Eight feet carry a 200 kg compressor, four under each of its two lying air receivers. Each foot is welded to a shell of 370 mm outside diameter whose axis runs 233 mm above the underside of the foot. It must not stand out sideways beyond the shell, 185 mm from that axis. A rubber mount with an M12 stud goes under it. In one of the feet a G1/4 drain plug, 13.2 mm over its thread, passes level through the outer side, 20 mm above the foot's underside and at mid-width. It screws into a drain tee inside the foot and holds it there; the tee is 17.5 mm thick and lies along the receiver, 155 mm out from its axis. All feet should be alike. When the machine is set down crookedly, one foot may take 1 kN. The floor can be wet. The yearly need is 3,200.

One bent strap does the whole job: two legs, a flat sole between them, and a tab at each end that lies along the shell for welding. The tabs touch the shell 17° and 52° from its lowest point, so the legs brace each other sideways. The outer leg stands 177 mm out, inside the shell's 185.

The strap is S235, 50 × 4 mm. Taken as a free beam of 45 mm with 1 kN in the middle, the sole sees 11,250 Nmm over a section of 97 mm³ beside its hole, or 116 MPa.

It is laser cut and bent, all bends with 4 mm inside radius. The two 13.5 mm holes, one for the mount and one for the drain plug, lie close to bends that would pull them oval. They are drilled after bending.

In the foot with the drain, the tee lies over the mount's hole and leaves only 7.25 mm above the sole. A common M12 nut is 10.8 mm high and does not fit there. That mount therefore gets a thin M12 nut, 6 mm high, and its stud is cut to 10 mm, flush with the nut. This leaves 1.25 mm under the tee. The mount is fitted before the tee.

The part in OpenSCAD (millimetres):

```openscad
// Foot.

$fn = 96;

TANK_D = 370;
TANK_Z = 233;
SHEET = 4;   // the strap's thickness
BEND_R = 4;  // the inside radius of its bends
FOOT_W = 50;
FOOT_OUT = 175;
FOOT_SOLE = 45;
FOOT_KNEE = 40;
FOOT_ANGLES = [52, 17];  // outer, inner
FOOT_TAB = [17, 9];      // heel, toe
FOOT_HOLE = 13.5;
FOOT_HOLE_Z = 20;

function polar(r, angle) = r * [cos(angle), sin(angle)];

function on_shell(angle, along) =
    polar(TANK_D / 2 + SHEET / 2, angle - 90) + polar(along, angle);

// The middle of the strap, as [outward, up] from the receiver's axis; a tab at each end lies on the shell.
function foot_line() =
    let (outer = FOOT_ANGLES[0], inner = FOOT_ANGLES[1],
         heel = FOOT_TAB[0], toe = FOOT_TAB[1],
         floor_y = SHEET / 2 - TANK_Z)
    [
        on_shell(inner, -toe),
        on_shell(inner, heel),
        [FOOT_OUT - FOOT_SOLE, floor_y],
        [FOOT_OUT, floor_y],
        [FOOT_OUT, FOOT_KNEE - TANK_Z],
        on_shell(outer, -heel),
        on_shell(outer, toe)
    ];

// The arc of a bend at p, from heading a to heading b, on the side that lies `left` of the middle.
function bend(p, a, b, left) =
    let (middle_r = BEND_R + SHEET / 2,
         centre = p + (polar(1, b) - polar(1, a)) * middle_r / abs(sin(b - a)),
         r = left - sign(b - a) * middle_r,
         steps = ceil($fn * abs(b - a) / 360))
    [for (i = [0:steps]) centre + polar(r, a + (b - a) * i / steps + 90)];

// One side of the strap, `left` of the middle, with its bends rounded.
function strap_side(points, left) =
    let (last = len(points) - 1,
         ways = [for (i = [0:last - 1])
             let (d = points[i + 1] - points[i]) atan2(d[1], d[0])])
    [
        points[0] + polar(left, ways[0] + 90),
        for (i = [1:last - 1]) each bend(points[i], ways[i - 1], ways[i], left),
        points[last] + polar(left, ways[last - 1] + 90)
    ];

function reversed(list) = [for (i = [len(list) - 1:-1:0]) list[i]];

// Each hole's point on the outer face, and the rotation that points it into the strap.
FOOT_HOLES = [
    [[FOOT_OUT + SHEET / 2, FOOT_HOLE_Z - TANK_Z, 0], [0, -90, 0]],
    [[FOOT_OUT - FOOT_SOLE / 2, -TANK_Z, 0], [-90, 0, 0]]  // the mount's; under the drain tee it takes a thin nut on a 10 mm stud
];

module strap() {
    line = foot_line();
    linear_extrude(height = FOOT_W, center = true)
        polygon(concat(strap_side(line, SHEET / 2),
                       reversed(strap_side(line, -SHEET / 2))));
}

module foot() {
    difference() {
        strap();
        for (hole = FOOT_HOLES)
            translate(hole[0])
                rotate(hole[1])
                    translate([0, 0, -1])
                        cylinder(d = FOOT_HOLE, h = SHEET + 2);
    }
}

foot();
```
